A short link pushes and pulls the tool of a demolition arm. Two of these plates join its ends.

- The ends are steel tubes, 50 mm outside, with parallel axes 162 mm apart.
- At one end the tube is in two pieces, with a cylinder's eye between them. Each piece reaches from 25.5 to 47.5 mm off the link's middle, and each plate must stay within that width.
- A 6.35 mm web is welded across between the plates, 10 to 16.4 mm off the line of centres.
- The link carries 53 kN in compression when an outside load opens the relief valve, shared by both plates.
- Hammering from the breaker; dust and water.
- 200 a year.

Each plate takes 26.5 kN along its length. In S355, 42 mm high and 9.53 thick, that is 66 MPa, under a fifth of the yield point. That peak is rare, but the breaker's blows come by the million and tire the welds. Two 6 mm fillets, each with a 4.2 mm throat, give 353 mm² at each end of a plate. Fillets that carry load last under endless blows only if their stress swings by less than about 15 MPa: 5 kN on a plate, 10 kN on the link. How far the blows swing the load isn't known yet; strain gauges on the first link must show it. Only 112 mm stand free between the tubes, so buckling is no concern.

The ends are hollowed to the tubes' 25 mm radius. The plate butts on the tube along an arc and not at a point, and the hollows set the 162 mm between centres while it is welded. At 42 mm it is lower than the tube, so the bead can run round its corners.

It sits in the middle of each 22 mm tube piece, with 6 mm on either side for the fillets, so the pull doesn't tilt the piece on its pin. The web has room inside the height.

A laser cuts it complete, and both plates are the same.

The model, in build123d:

```python
"""Link plate. The origin lies on one tube's axis, in a face of the plate and not in the link's middle."""

import math
from collections import namedtuple
from build123d import *

Lug = namedtuple("Lug", "centre radius")
T10 = 9.53
TUBE = 50
LINK = 162


def outline(nodes):
    """The face inside corners, rounded corners and lugs, joined by tangent lines."""
    circles = [(Vector(n.centre), n.radius) if isinstance(n, Lug) else (Vector(n[:2]), 0) for n in nodes]
    tangents = []
    for (a, ra), (b, rb) in zip(circles, circles[1:] + circles[:1]):
        way = (b - a).normalized().rotate(Axis.Z, -math.degrees(math.asin((rb - ra) / (b - a).length)))
        out = Vector(way.Y, -way.X)
        tangents.append((a + out * ra, b + out * rb, way))
    turns = []
    for k, node in enumerate(nodes):
        (_, arrive, before), (leave, _, after) = tangents[k - 1], tangents[k]
        if isinstance(node, Lug):
            sweep = math.degrees(math.atan2(before.cross(after).Z, before.dot(after))) % 360
            turns.append((arrive, circles[k][0] + (arrive - circles[k][0]).rotate(Axis.Z, sweep / 2), leave))
        elif len(node) == 3:
            half = math.radians(before.get_angle(after)) / 2
            run = node[2] * math.tan(half)
            turns.append((arrive - before * run, arrive + (after - before).normalized() * node[2] * (1 / math.cos(half) - 1), arrive + after * run))
        else:
            turns.append((arrive,))
    edges = []
    for turn, following in zip(turns, turns[1:] + turns[:1]):
        if len(turn) == 3:
            edges.append(Edge.make_three_point_arc(*turn))
        edges.append(Edge.make_line(turn[-1], following[0]))
    face = Face(Wire(edges))
    return face if face.normal_at().Z > 0 else -face


def pad(face, start, end, plane=Plane.XY, mode=Mode.ADD):
    """Extrudes a face between two heights over a plane."""
    extrude(plane.offset(start) * face, amount=end - start, dir=plane.z_dir, mode=mode)


def rounds(d, start, end, at=((0, 0),), plane=Plane.XY, mode=Mode.ADD):
    """Round bosses between two heights over a plane."""
    with BuildSketch() as circles:
        with Locations(*at):
            Circle(d / 2)
    pad(circles.sketch, start, end, plane, mode)


def holes(d, at=((0, 0),), start=-2000, end=2000, plane=Plane.XY):
    """Holes square to a plane, right through unless two heights are given."""
    rounds(d, start, end, at, plane, Mode.SUBTRACT)


def window(x, y, radius=0):
    """A rectangle from x[0] to x[1] and from y[0] to y[1]."""
    return outline([(x[i], y[j]) + ((radius,) if radius else ()) for i, j in ((0, 0), (1, 0), (1, 1), (0, 1))])


def about(size, middle=0):
    return (middle - size / 2, middle + size / 2)


def block(x, y, z, radius=0, mode=Mode.ADD):
    pad(window(x, y, radius), *z, mode=mode)


with BuildPart() as plate:
    block((10, LINK - 10), about(42), (0, T10))
    holes(TUBE, [(0, 0), (LINK, 0)])

result = plate.part
```
